The battery of a garden robot goes in through an opening in the floor of its sealed housing. A flat hatch closes the opening from below. This part keeps water out of that joint.

Measured from the centre of the opening:

- The opening is 72.6 × 98.6 mm, the longer side across the machine.
- Four hatch screws stand at ±29.5 mm along and ±59.5 mm across.
- Pads round the screws hold hatch and floor 1.35 mm apart. Their inner edges are 55.5 mm from the centre, across the machine.
- The hatch reaches ±43.5 mm along.
- The hatch is plastic and only lightly clamped, so the closing force should stay under about 100 N.
- It must resist a water jet (IPX5), survive years outdoors, and stay with the hatch when that is taken off.
- 30,000 a year.

A soft joint is needed, because a hard rubber ring would bow the plastic hatch between its screws. I use closed-cell EPDM sponge, 2 mm thick with an adhesive back, cut on a steel-rule die.

The pads leave 1.35 mm, so the foam is squeezed by 0.65/2 = a third. The frame is 82 × 110 mm outside and 74 × 101 mm inside, which gives a sealing land 4 to 4.5 mm wide. Its area, with the corners rounded, is 8,989 − 7,466 = 1,523 mm². At roughly 0.05 MPa for such foam, that takes about 76 N, or 19 N a screw.

The inner edge stays at least 0.7 mm back from the opening, so the battery does not catch it. The outer edge clears the pads by 0.5 mm. Rounded corners, 6 mm outside and 3 mm inside, keep the land continuous.

The model, in OpenSCAD:

```openscad
/* Hatch gasket. x runs along the machine, y across it, z up. The centre of the opening lies at x = 81.5, y = 0;
   the face that sticks to the hatch lies on z = 0. */

$fn = 96;

BATTERY = [72, 98];
BATTERY_AT = [81.5, 0];
GASKET_T = 2;


module around(at, size, r) {
    translate(at)
        offset(r = r)
            square([size.x - 2 * r, size.y - 2 * r], center = true);
}


// Cut from closed-cell foam; it is squeezed by a third.
module gasket() {
    linear_extrude(height = GASKET_T)
        difference() {
            around(BATTERY_AT, [82, 110], 6);
            around(BATTERY_AT, [BATTERY.x + 2, BATTERY.y + 3], 3);
        }
}


gasket();
```
